- Two folding propeller blades pivot on upright M8 bolts that stand in a hub. This piece joins the bolts' upper ends. One per rotor, 8,000 a year.
- Datum: the plane of the tops of the two pivot sleeves, midway between the bolts. The bolts stand at x = ±37.
- Each sleeve is 18 mm across and 26 mm long, and stands on the hub. The hub itself ends 0.4 mm below the datum.
- A disc spring round each sleeve presses up against this piece with its inner rim, 18.3 mm across.
- At full speed each blade pulls outward with 7.9 kN, 13.7 mm below the datum.
- Spray, fertiliser and sunlight.

Without a tie at the top, each bolt would be a cantilever bent by 7.9 kN. With one, the sleeve is held at both ends, and the upper end takes 7.9 × 12.3/26 = 3.7 kN. The two pulls are equal and opposite, so they cancel within the plate.

A flat plate does this, and at 8,000 a year a blanking die makes it in one stroke. I choose 6061-T6, 4 mm thick, anodised.

- The ends are 26 mm wide round 8.2 mm holes: 3,700/((26 − 8.2) × 4) = 52 MPa, against 276 MPa yield.
- The width also covers the inner rims of both springs.
- Between the bolts it narrows to 20 mm, where the stress is 46 MPa, so the waist is no weaker than the holes.
- The outline has large radii throughout, which suits the die and leaves no notches.

The model, in CadQuery:

```python
"""Blade bridge. It ties the heads of the two blade bolts together, so that the blades' pulls cancel."""

import cadquery as cq

BOTH = (-1, 1)


def mirrored(half):
    """A closed outline from its half at positive y."""
    return [*half, *((x, -y) for x, y in reversed(half))]


BLADE_PIVOT = 37
BLADE_BOLT = 8
BRIDGE_THICK = 4


def bridge_outline():
    end = BLADE_PIVOT + 13
    quarter = [(end, 13), (BLADE_PIVOT - 12, 13), (14, 10)]
    return mirrored([*quarter, *((-x, y) for x, y in reversed(quarter))])


bridge = (
    cq.Workplane("XY")
    .polyline(bridge_outline())
    .close()
    .extrude(BRIDGE_THICK)
    .edges("|Z except (<X or >X)")
    .fillet(15)
    .edges("|Z and (<X or >X)")
    .fillet(12)
    .faces(">Z")
    .workplane(origin=(0, 0, 0))
    .pushPoints([(k * BLADE_PIVOT, 0) for k in BOTH])
    .hole(BLADE_BOLT + 0.2)
)

result = bridge
```
